- Job: the round case that joins a robot's gripper mechanism to the arm's tool flange, and houses the gripper's motor.
- Datum: the flange's end face; lengths run toward the fingers.
- Flange: a sleeve of 75 mm outside and 56 mm inside. Four M3 x 25 screws come from behind on a 64 mm circle, at 45° to the fingers' plane, and reach 8 mm past the face. Two 3 mm dowels on the same circle, in the fingers' plane, stand out 5 mm.
- Gripper frame: a 60.96 mm cylinder with its end at 18 mm, put in from the front. It has two opposite M4 threads at 24 mm, also in the fingers' plane.
- Motor: 53 mm in diameter, hung from the frame and reaching back through the face into the flange.
- A 3 mm indicator lamp must show at the side, 15 mm from the face.
- Loads: 5 kg at 290 mm, and 54 N m of peak torque about the axis.
- Rain; 40 a year.

Everything that this case holds is round and on one axis, so it is turned from 6061, then drilled and tapped.

It is 69 mm across and 40 mm long. The rear 18 mm are bored to 56 mm, which clears the motor by 1.5 mm. The front is bored to 61 mm for the frame, and the step between the bores is the frame's seat.

The load bends the joint with 49 x 0.29 = 14 N m, at worst 220 N on one M3 screw. All four reach 8 mm into the thick rear wall, which is threaded 9 mm deep. Torque goes through the two dowels: 54 / 0.064 = 840 N each, or 119 MPa of shear.

Two countersunk M4 screws through the 4 mm front wall hold the frame. The lamp's 3.1 mm hole lies in the rear wall, behind the frame's seat. Flange sealant on the rear face and on the frame's seat keeps the rain from the motor, and glue seals the lamp in its hole.

The M3 threads leave only 1 mm of metal outside them, the cost of a slim hand.

The model, in FreeCAD:

```python
"""Gripper body."""

import math

import FreeCAD as App
import Part
from FreeCAD import Vector

PITCH = {2: 0.4, 2.5: 0.45, 3: 0.5, 4: 0.7, 5: 0.8, 6: 1, 8: 1.25, 10: 1.5, 12: 1.75, 16: 2}  # ISO metric coarse
CLEARANCE = {2: 2.4, 2.5: 2.7, 3: 3.4, 4: 4.5, 5: 5.5, 6: 6.6, 8: 9, 10: 11, 12: 13}
BOND = 0.1
SMALL_HUB = 56
FLANGE_SCREWS = 64
FLANGE_PIN = (3, 10)
HAND_D, HAND_LENGTH, HAND_BORE, HAND_FLOOR, LAMP_AT = 69, 40, 61, 18, 15
CORE_SCREW_Z = 24


def half_section(*corners):
    """The half section of a round piece, through corners (diameter, z). A third number chamfers that corner."""
    places = [Vector(corner[0] / 2, 0, corner[1]) for corner in corners]
    points = []
    for i, corner in enumerate(corners):
        here = places[i]
        if len(corner) == 3:
            for other in (places[i - 1], places[(i + 1) % len(places)]):
                points.append(here + (other - here).normalize() * corner[2])
        else:
            points.append(here)
    return Part.Face(Part.makePolygon(points + points[:1]))


def bolt_circle(d, count, z=0, start=0):
    """Places on a circle, each with the direction out of the face, down."""
    angles = [math.radians(start + k * 360 / count) for k in range(count)]
    return [(Vector(d / 2 * math.cos(a), d / 2 * math.sin(a), z), Vector(0, 0, -1)) for a in angles]


def around(d, count, z, start):
    """Places round a cylinder, each with the direction outward."""
    spots = []
    for k in range(count):
        a = math.radians(start + k * 360 / count)
        out = Vector(math.cos(a), math.sin(a), 0)
        spots.append((out * (d / 2) + Vector(0, 0, z), out))
    return spots


def drilled(shape, spots, d, depth):
    for point, out in spots:
        # the drill stands 1 mm proud of the face
        shape = shape.cut(Part.makeCylinder(d / 2, depth + 1, point - out * depth, out))
    return shape


def tapped(shape, spots, m, depth):
    """A blind thread, drilled three pitches deeper."""
    shape = drilled(shape, spots, m, depth)
    return drilled(shape, spots, round(m - PITCH[m] + 0.001, 2 if m < 3 else 1), depth + 3 * PITCH[m])


def countersunk(shape, spots, m, depth, sink=0):
    shape = drilled(shape, spots, CLEARANCE[m], depth)
    for point, out in spots:
        base = point - out * (0.62 * m + sink)
        shape = shape.cut(Part.makeCone(m / 2, 1.12 * m + sink + 1.2, 0.62 * m + sink + 1.2, base, out))
    return shape


def flange_screws(z):
    return bolt_circle(FLANGE_SCREWS, 4, z, 45)


def core_screws(d):
    return around(d, 2, CORE_SCREW_Z, 0)


profile = half_section((SMALL_HUB, 0, 0.4), (HAND_D, 0, 0.4), (HAND_D, HAND_LENGTH, 1), (HAND_BORE, HAND_LENGTH, 0.6), (HAND_BORE, HAND_FLOOR), (SMALL_HUB, HAND_FLOOR, 0.4))
body = profile.revolve(Vector(0, 0, 0), Vector(0, 0, 1), 360)
body = tapped(body, flange_screws(0), 3, 9)
body = drilled(body, bolt_circle(FLANGE_SCREWS, 2), FLANGE_PIN[0] + 0.03, FLANGE_PIN[1] / 2 + 1)
body = countersunk(body, core_screws(HAND_D), 4, 5, 0.3)
body = drilled(body, around(HAND_D, 1, LAMP_AT, -90), 3 + BOND, 8)

result = body
Part.show(result)
```
